Here is the last gear of a servo. It turns the output shaft and also carries the pin that ends the travel.

The shaft's seat is 7.84 mm across and 4 mm long, with a flat 3.47 mm from the axis. A 9 mm ledge lies below it, and the gear is pushed on from above. The driving pinion has 11 teeth: module 0.5, 20°, shift +0.4, 4.4 mm long, centre distance 11.1 mm. Reduction is 3:1. Case columns limit the gear to a radius of 8.85 mm.

A hardened 2 mm pin, 6 mm long, must stand 2.9 mm above the gear at 5.6 mm from the axis. Its angle to the shaft's flat is yours to choose; the shaft is set to suit.

The output stalls at 0.78 N m, which puts 139 N on the pin when it meets its stop. Greased. The line needs 100,000 of them each year.

With 33 teeth and a shift of −0.2 the gear meets the 11.1 mm centre distance and measures 17.3 mm over the tips, 0.2 mm inside the case columns.

At stall the tooth carries 780 / 8.25 = 95 N. On a 4 mm face that is about 160 MPa at the root, and shocks come on top, so the material is quenched and tempered 42CrMo4. The blank is turned, its D bore broached, and the teeth hobbed on that bore.

The bore is 7.8 mm with its flat at 3.45 mm, a 0.04 mm press on the seat. The press and the flat carry the torque together. Generous lead-ins start the press.

I place the stop pin on the side of the flat. There 1.16 mm of metal stands between its hole and the bore; elsewhere it would be 0.71 mm. The hole is reamed to 1.98 mm right through, and the pin sits 3.1 mm deep in it.

The model, in CadQuery:

```python
"""Output gear. Its D bore is pressed onto the output shaft."""

from math import acos, cos, pi, radians, sin, sqrt, tan
import cadquery as cq

STAGE_4 = dict(module=0.5, wheel=33, shift=-0.2, backlash=0.04)


def wheel_of(stage):
    return dict(module=stage["module"], teeth=stage["wheel"], shift=stage["shift"], backlash=stage["backlash"],
                pressure_angle=20)


def tip_d(gear):
    return gear["module"] * (gear["teeth"] + 2 + 2 * gear["shift"])


PIN_D = 2
PRESS = 0.02
LEAD_IN = 0.15
OUTPUT_FACE = 4
D_BORE = 7.8
D_FLAT = 3.45
D_CORE = 6.8
D_LEAD_IN = 0.65
STOP_R = 5.6


def polar(r, angle):
    return r * cos(angle), r * sin(angle)


def tooth_angle(r, module, teeth, shift, backlash, pressure_angle):
    """Half the angle that one involute tooth spans at a radius."""
    alpha, pitch = radians(pressure_angle), module * teeth / 2
    roll = acos(min(pitch * cos(alpha) / r, 1))
    thickness = module * (pi / 2 + 2 * shift * tan(alpha)) - backlash
    return thickness / (2 * pitch) + tan(alpha) - alpha - tan(roll) + roll


def tooth_outline(module, teeth, shift, backlash, pressure_angle):
    """All teeth of a spur gear, the first on +X; their tips run just past the turned blank."""
    alpha, pitch = radians(pressure_angle), module * teeth / 2
    base, root = pitch * cos(alpha), pitch - module * (1.25 - shift)
    top, foot = pitch + module * (1 + shift) + 0.01, max(base, root + 0.3 * module)

    def half(r):
        return tooth_angle(r, module, teeth, shift, backlash, pressure_angle)

    radii = [foot + (top - foot) * (k / 4) ** 1.5 for k in range(5)]
    outline = cq.Workplane("XY").moveTo(*polar(foot, -half(foot)))
    for k in range(teeth):
        mid, step = 2 * pi * k / teeth, 2 * pi / teeth
        rising = [polar(r, mid - half(r)) for r in radii]
        falling = [polar(r, mid + half(r)) for r in reversed(radii)]
        outline = (
            outline.spline(rising[1:], includeCurrent=True)
            .threePointArc(polar(top, mid), falling[0])
            .spline(falling[1:], includeCurrent=True)
            .threePointArc(polar(root, mid + step / 2), polar(foot, mid + step - half(foot)))
        )
    return outline.close()


def turned(profile):
    """A solid of revolution about Z from (radius, z) corners."""
    return cq.Workplane("XZ").polyline(profile).close().revolve(360, (0, 0, 0), (0, 1, 0))


def d_section(d, flat):
    """A round with one flat, on -X."""
    half_flat = sqrt((d / 2) ** 2 - flat**2)
    return (
        cq.Workplane("XY")
        .moveTo(-flat, -half_flat)
        .threePointArc((d / 2, 0), (-flat, half_flat))
        .close()
    )


def bore_profile(d, z0, z1, lead=LEAD_IN):
    """A bore with a lead-in at each end, from the top down."""
    return [(d / 2 + lead, z1), (d / 2, z1 - lead), (d / 2, z0 + lead), (d / 2 + lead, z0)]


STOP_HOLE = PIN_D - PRESS

tip = tip_d(wheel_of(STAGE_4)) / 2
blank = turned([(tip - LEAD_IN, 0), (tip, LEAD_IN), (tip, OUTPUT_FACE - LEAD_IN), (tip - LEAD_IN, OUTPUT_FACE),
                *bore_profile(D_CORE, 0, OUTPUT_FACE, D_LEAD_IN)])

result = (
    blank.intersect(tooth_outline(**wheel_of(STAGE_4)).extrude(OUTPUT_FACE))
    .cut(d_section(D_BORE, D_FLAT).extrude(OUTPUT_FACE))
    .faces(">Z")
    .workplane(origin=(-STOP_R, 0, OUTPUT_FACE))
    .cskHole(STOP_HOLE, STOP_HOLE + 2 * LEAD_IN, 90)
)
```
